A motor rotor in the elbow of a prosthetic arm, and another in the upper arm, must drive a backstop while a wire tube, 6 mm outside, passes through the middle at joint speed. Starting at the front face of the backstop's driver, the neighbours along the shaft are the driver itself (10 mm bore, 0 to 4.6 mm, with a flat 4.5 mm from the axis over the first 3.6 mm), the rotor (12.04 mm bore, 5 to 17 mm), a ball bearing 10 × 19 × 5 mm from 19.2 to 24.2 mm, and a sensor's ring magnet of 10.04 mm bore from 25.6 to 27.1 mm. The shaft runs at up to 6,400 rpm and passes 0.3 N m at peak. Twenty are needed a year.

The torque is small: 0.3 N m gives about 2 MPa of shear in a 10 mm tube with a 7 mm bore. Room and running true decide the shape, and turning gives all seats on one axis. I take stainless 303, which cuts freely and is practically non-magnetic under the sensor's magnet.

- The 7 mm bore leaves 0.5 mm all round the wire tube, which turns far more slowly than the shaft.
- The front end is 9.97 mm, to be bonded into the driver. A flat 4.47 mm from the axis carries the torque and leaves a 0.97 mm wall. It is 0.03 mm clear of the driver's flat; at 4.5 mm it would lie exactly on it, with no room for adhesive or tolerance.
- The middle is 12 mm. Its front step rests on the driver, and its rear step locates the bearing.
- The tail is 10.01 mm, a light press in the bearing. The ring magnet is bonded on the same diameter, so one cut serves both.
- The whole shaft is 27.4 mm long, and chamfers lead in at both ends.

CAD program (build123d, mm):

```python
"""Hollow shaft. The driver's front face, the brief's 0, lies at z = 33 here; z runs toward the tail."""

import math
from build123d import *

BEARING_FIT = 0.01
GLUE_GAP = 0.03
BACKSTOP_END = 37.6
SHAFT_D = 10
SHAFT_BORE = 7
SHAFT_SEAT = 12
SHAFT_Z = 33
SHAFT_END = 60.4
TAIL_BEARING_Z = 52.2
CUT = Mode.SUBTRACT


def across(axis, at):
    """The plane across an axis; its two directions are y, z for X; x, z for Y; x, y for Z."""
    return {"X": Plane.YZ.offset(at), "Y": Plane.XZ.offset(-at), "Z": Plane.XY.offset(at)}[axis]


def outline(corners):
    """A face through corners (u, v) or (u, v, radius)."""
    spots, edges = [], []
    for before, here, after in zip(corners[-1:] + corners[:-1], corners, corners[1:] + corners[:1]):
        p = Vector(*here[:2])
        a, b = (Vector(*before[:2]) - p).normalized(), (Vector(*after[:2]) - p).normalized()
        if len(here) == 2:
            spots.append((p, None, p))
            continue
        r, half = here[2], math.acos(a.dot(b)) / 2
        spots.append((p + a * (r / math.tan(half)), p + (a + b).normalized() * (r / math.sin(half) - r), p + b * (r / math.tan(half))))
    for (start, middle, end), following in zip(spots, spots[1:] + spots[:1]):
        if middle is not None:
            edges.append(Edge.make_three_point_arc(start, middle, end))
        if (following[0] - end).length > 1e-6:
            edges.append(Edge.make_line(end, following[0]))
    return Face(Wire(edges))


def block(x, y, z, mode=Mode.ADD):
    with Locations((sum(x) / 2, sum(y) / 2, sum(z) / 2)):
        Box(abs(x[1] - x[0]), abs(y[1] - y[0]), abs(z[1] - z[0]), mode=mode)


def both(half):
    return -half, half


def turned(profile, axis="Z", at=(0, 0), mode=Mode.ADD):
    """Revolves corners (diameter, place along the axis[, radius]) about an axis."""
    plane = across(axis, 0)
    origin, way = plane.from_local_coords(at), Vector([float(axis == k) for k in "XYZ"])
    half = Plane(origin, plane.x_dir, plane.x_dir.cross(way))
    revolve(half * outline([(d / 2, *rest) for d, *rest in profile]), Axis(origin, way), mode=mode)


SHAFT_FLAT = 4.5 - GLUE_GAP  # from the axis; the driver's flat lies at 4.5
SHAFT_PROFILE = [(SHAFT_BORE, SHAFT_Z), (SHAFT_D - 0.6, SHAFT_Z), (SHAFT_D - GLUE_GAP, SHAFT_Z + 0.5), (SHAFT_D - GLUE_GAP, BACKSTOP_END),
                 (SHAFT_SEAT, BACKSTOP_END), (SHAFT_SEAT, TAIL_BEARING_Z),
                 (SHAFT_D + BEARING_FIT, TAIL_BEARING_Z), (SHAFT_D + BEARING_FIT, SHAFT_END - 0.3), (SHAFT_D - 0.6, SHAFT_END),
                 (SHAFT_BORE, SHAFT_END)]

with BuildPart() as part:
    turned(SHAFT_PROFILE)
    block((SHAFT_FLAT, 6), both(6), (SHAFT_Z, BACKSTOP_END - 0.6), CUT)

result = part.part
```
